- Seals one vacuum channel between an aluminium plate and its flat lid. The lid is screwed down until metal meets metal.
- The channel is 14 mm wide with round ends. Its centre lines, in mm from the plate's centre:
  - (−135,−135) to (−45,−135) to (45,135) to (135,135)
  - (−135,−25) to (−135,−45) to (−95,−85) to (−95,−135)
  - (95,135) to (95,85) to (135,45)
  - (−15,−45) to (−45,−45), and (15,45) to (45,45)
- A ledge runs all round the channel, 3.8 mm wide and 1.2 mm below the plate's face. It is open toward the channel.
- Vacuum up to −70 kPa, with cardboard dust and traces of oil, at 5 to 40 °C.
- Ten a year.

One closed ring follows the whole branched channel, so there is no joint to leak. Nitrile stands the traces of oil. Ten a year don't pay for a mould or a cutting die, so the ring is cut by laser from sheet.

Thickness is the main choice. At 1.5 mm in a 1.2 mm ledge, the lid squeezes the rubber by 20% and then stops on the metal. The screws can't crush it further.

The band is 3.5 mm wide, with its inner edge on the channel's wall. That leaves 0.3 mm to the ledge's outer wall. Rubber moves aside but doesn't shrink: its 5.25 mm² section has only 4.56 mm² of ledge. The rest bulges about 0.6 mm into the 14 mm channel, which leaves plenty of room for the air.

CAD program (FreeCAD, mm):

```python
"""Gasket."""

import FreeCAD as App
import Part
from FreeCAD import Vector


def both(*spots):
    """The spots, and the same half a turn round the plate's centre."""
    return [*spots, *((-x, -y) for x, y in spots)]


CUP_IN = 45
CUP_OUT = 135
CUPS = both((-CUP_OUT, -CUP_IN), (-CUP_OUT, -CUP_OUT), (-CUP_IN, -CUP_OUT), (CUP_IN, -CUP_OUT), (CUP_OUT, -CUP_OUT), (CUP_OUT, -CUP_IN))
INNER_CUPS = both((-CUP_IN, -CUP_IN), (CUP_IN, -CUP_IN))
INLET_X, BYPASS_Y, ARM_X = -95, 85, 64
ARM_TEE, CROSS_TEES = (100, 7), both((-CUP_IN * CUP_IN / CUP_OUT, -CUP_IN))  # where the inner cups' channels branch off
INLETS = [(ARM_X, 100), (12, CUP_OUT), (INLET_X, -CUP_OUT), (INLET_X, -113)]
GAUGES = [(-75, 80), (-CUP_OUT, -CUP_OUT)]
TEST_PORTS = [(-CUP_OUT, 13), (-CUP_OUT, -25)]
CHANNEL_W = 14
CHANNELS = {  # centre lines of the plate's three channels; this gasket seals "across"
    "left": [[TEST_PORTS[0], CUPS[10], INLETS[1]], [CUPS[11], GAUGES[0], INNER_CUPS[3]]],
    "right": [[CUPS[3], CUPS[4], CUPS[5], (ARM_X, 60), INLETS[0]], [ARM_TEE, INNER_CUPS[1]]],
    "across": [[TEST_PORTS[1], CUPS[0], (INLET_X, -BYPASS_Y), INLETS[2]], [CUPS[1], CUPS[2], CUPS[8], CUPS[7]], [(-INLET_X, CUP_OUT), (-INLET_X, BYPASS_Y), CUPS[6]],
               [CROSS_TEES[0], INNER_CUPS[0]], [CROSS_TEES[1], INNER_CUPS[2]]]}
SQUARE_ENDS = [INLETS[2], (-INLET_X, CUP_OUT), *CROSS_TEES]  # ends that lie inside another channel
GASKET_W = 3.5
GASKET_T = 1.5


def slot(a, b, width):
    """A straight piece of channel from a to b, round at its free ends and bends."""
    start, end = Vector(*a, 0), Vector(*b, 0)
    along = (end - start).normalize() * (width / 2)
    side = Vector(-along.y, along.x, 0)

    def cap(spot, p, tip, q):
        return Part.LineSegment(p, q) if spot in SQUARE_ENDS else Part.Arc(p, tip, q)

    outline = [
        Part.LineSegment(start - side, end - side),
        cap(b, end - side, end + along, end + side),
        Part.LineSegment(end + side, start + side),
        cap(a, start + side, start - along, start - side),
    ]
    wire = Part.Wire([curve.toShape() for curve in outline])
    return Part.Face(wire).extrude(Vector(0, 0, GASKET_T))


def channel_outline(rim=0, names=CHANNELS):
    slots = []
    for line in (line for name in names for line in CHANNELS[name]):
        for a, b in zip(line, line[1:]):
            slots.append(slot(a, b, CHANNEL_W + 2 * rim))
    return slots[0].multiFuse(slots[1:]).removeSplitter()


channel = "across"

seal = channel_outline(GASKET_W, [channel]).cut(channel_outline(0, [channel]))

result = seal.removeSplitter()
Part.show(result)
```
